Each wheel's end screw sits in an open recess in the hub. We want a cover that closes the recess from outside, goes on by hand and comes off with a flat blade when a wheel is changed.

Measure from the hub's outer face, inward negative. The recess is 100 in diameter and 13 deep, with a chamfer of 0.5 at its mouth. A groove of 101.4 diameter runs from −3 to −6. The screw's head reaches up to −6.7 in the middle. The hub's face is 109 in diameter, and the tyre begins there.

The wheel turns at 31 rpm, so the only loads are knocks and the cover's own weight. It sees sun, spray and cleaning agent. Four wheels on 200 robots make 800 a year.

Hand fitting and a ready groove call for a snap rim. At 800 a year, all alike and round, the cap is injection moulded in ASA, which stands sun and spray.

A skirt enters the recess to −7. Its bead is three lengths of 10, evenly spaced and 100.4 in diameter, with the skirt at 99.8 between them. Each length is squeezed by 0.2 on the radius as it passes the seat, and has 0.5 to spare in the groove. A slope of 20° below the bead leads it in. Its shoulder slopes by 45° from −3.25 up to the skirt, and holds the cap with almost no play.

A bead all round, 100.9 in diameter with a square shoulder, would neither go on by hand nor come off as asked. The skirt is a closed ring of 12 mm² in section, and such a bead would squeeze it by 0.45 on the radius, a strain of 0.45 / 50 = 0.9%. At 2000 MPa for ASA, that takes 2π × 2000 × 12 × 0.009 = 1360 N, which on the slope of 20° with a friction of 0.3 means a push of about 1000 N. And a square shoulder doesn't slide out of its groove when the cap is lifted.

With the three lengths, by proportion the push falls to 1000 × 30 / 314 × 0.2 / 0.45 = 42 N. Even six times that, for the skirt that bends along beside them, is 85 N for each length, and they are pressed in one after another. A flange flat on the hub's face all round would leave a blade no gap, so its underside has a notch 10 wide and 1 high, from its edge 3 inward, over one of the lengths. That leaves 0.8 of the flange at its edge. Whether the cap goes on by hand, and a flat blade frees the shoulder without damage, is to be tested. The bead is an undercut, so three jaws in the mould free it, each drawn straight out from its own length. With two jaws, one would catch on the ends of two lengths.

A flange 1.8 thick at its edge rests on the hub's face. It is 107 in diameter and stays 1 inside the hub's edge, clear of the tyre. The middle is a shallow dome, 2.5 thick, whose inside lies 4 above the hub's face and well clear of the screw.

The model, in build123d:

```python
"""Hub cap. Its bead snaps into the hub's groove"""

import math
from build123d import *

RIM_D = 109
CAP_SEAT = 100
BEAD_L = 10  # each of the bead's three lengths
UP = (0, 0, 1)


def rounded(corners, grow=0.0, shifts=None):
    """Face of a counter-clockwise polygon of (x, y, corner radius), grown outward; shifts moves each side by its own amount."""
    count, arcs = len(corners), []
    shifts = shifts or [grow] * count
    for i, (x, y, *radius) in enumerate(corners):
        p = Vector(x, y)
        a, b = (p - Vector(*corners[i - 1][:2])).normalized(), (Vector(*corners[(i + 1) % count][:2]) - p).normalized()
        turn = math.atan2(a.cross(b).Z, a.dot(b))
        p += (a * shifts[i] - b * shifts[i - 1]) / math.sin(turn)
        r = max(radius[0] + math.copysign(1, turn) * grow, 0) if radius and radius[0] else 0
        leg = r * math.tan(abs(turn) / 2)
        arcs.append((p - a * leg, p + (b - a).normalized() * r * (1 / math.cos(turn / 2) - 1), p + b * leg))
    edges = []
    for (start, middle, end), (onward, _, _) in zip(arcs, arcs[1:] + arcs[:1]):
        if (end - start).length > 1e-6:
            edges.append(Edge.make_three_point_arc(start, middle, end))
        if (onward - end).length > 1e-6:
            edges.append(Edge.make_line(end, onward))
    return Face(Wire(edges))


def turned(profile, mode=Mode.ADD, at=(0, 0)):
    """Feature: the (radius, z) profile revolved about z."""
    revolve(Pos(*at) * (Plane.XZ * rounded(profile)), Axis((*at, 0), UP), mode=mode)


r = CAP_SEAT / 2
with BuildPart() as cap:
    turned([(0, 4), (20, 4, 150), (r - 1.8, 0), (r - 1.6, -7), (r - 0.5, -7), (r - 0.1, -5.9), (r - 0.05, 0), (RIM_D / 2 - 1, 0), (RIM_D / 2 - 1, 1.8), (20, 6.5, 150), (0, 6.5)])
    bead, angle = Plane.XZ * rounded([(r - 1, -6), (r - 0.2, -6), (r + 0.2, -4.9), (r + 0.2, -3.25), (r - 1, -2.05)]), math.degrees(BEAD_L / r)
    with PolarLocations(0, 3):
        add(Rot(0, 0, -angle / 2) * Solid.revolve(bead, angle, Axis.Z))
    with Locations((RIM_D / 2 - 2, 0, 0)):  # notch for the blade, over one length of the bead
        Box(4, 10, 2, mode=Mode.SUBTRACT)

result = cap.part
```
